We need the floor of the fork that holds a manipulator's lifting arm on top of its post. Take the post's axis as centre, with 0° along the arm.

Below lies the post's end flange, 210 mm across. It has six 13.5 mm holes for M12 bolts on a 176 circle, at 30° and every 60° from there, and two loose 10.2 mm holes for 10 mm dowels on the same circle, at 0° and 180°. Above, two upright cheeks are welded on. They are 15.9 mm thick, 123 mm long along the arm and 87.8 mm apart inside, with a 9.5 mm web across the middle between them.

The fork presses down with about 11 kN and tips with up to 1.4 kN·m in any direction. The arm is 1.5 m long and must line up with cylinders mounted behind the post's foot, also after the fork has been taken off and put back. Fifty a year.

A flat disc does this job, laser-cut from 12.7 mm S355 plate, which welds readily to the cheeks. It is 210 mm across, like the flange below. The tipping moment adds 4 × 1,400 / (6 × 0.176) = 5.3 kN to the hardest-loaded bolt.

The six bolt holes are 13.5 mm. The bolts beside the cheeks' ends keep about 4 mm between a hexagon's corner and the cheek, so a socket's wall must be thin there. A 6 mm weld bead round those ends would reach under the bolts' heads, so the cheeks must be welded along their long sides only.

Bolts alone would not line up the arm. Their 0.75 mm of play in each flange, at a radius of 88 mm, lets the fork turn by 1°, or 26 mm at the arm's end. So two dowel holes are reamed to 9.97 mm. The dowels stay tight in this flange and slide into the post's looser holes, which cuts the error to under 2 mm. There is also a 20 mm hole in the middle.

CAD program (CadQuery, mm):

```python
"""Fork flange."""

import math
import cadquery as cq

PLATE_13 = 12.7
CLEAR = {4: 4.5, 5: 5.5, 6: 6.6, 8: 9, 10: 11, 12: 13.5, 16: 18}  # clearance holes
DRAIN = 20
SIX = tuple(range(30, 360, 60))
DOWEL = 10
DOWEL_TIGHT = 0.03
DOWEL_ANGLES = (0, 180)


def polar(radius, degrees):
    return radius * math.cos(math.radians(degrees)), radius * math.sin(math.radians(degrees))


def bolt_circle(diameter, angles):
    return [polar(diameter / 2, a) for a in angles]


d = 210
bore = DRAIN
circle = 176
angles = SIX
bolt = 12
dowel = DOWEL - DOWEL_TIGHT

plate = (
    cq.Workplane("XY")
    .circle(d / 2)
    .circle(bore / 2)
    .pushPoints(bolt_circle(circle, angles))
    .circle(CLEAR[bolt] / 2)
    .pushPoints(bolt_circle(circle, DOWEL_ANGLES))
    .circle(dowel / 2)
    .extrude(PLATE_13)
)

result = plate
```
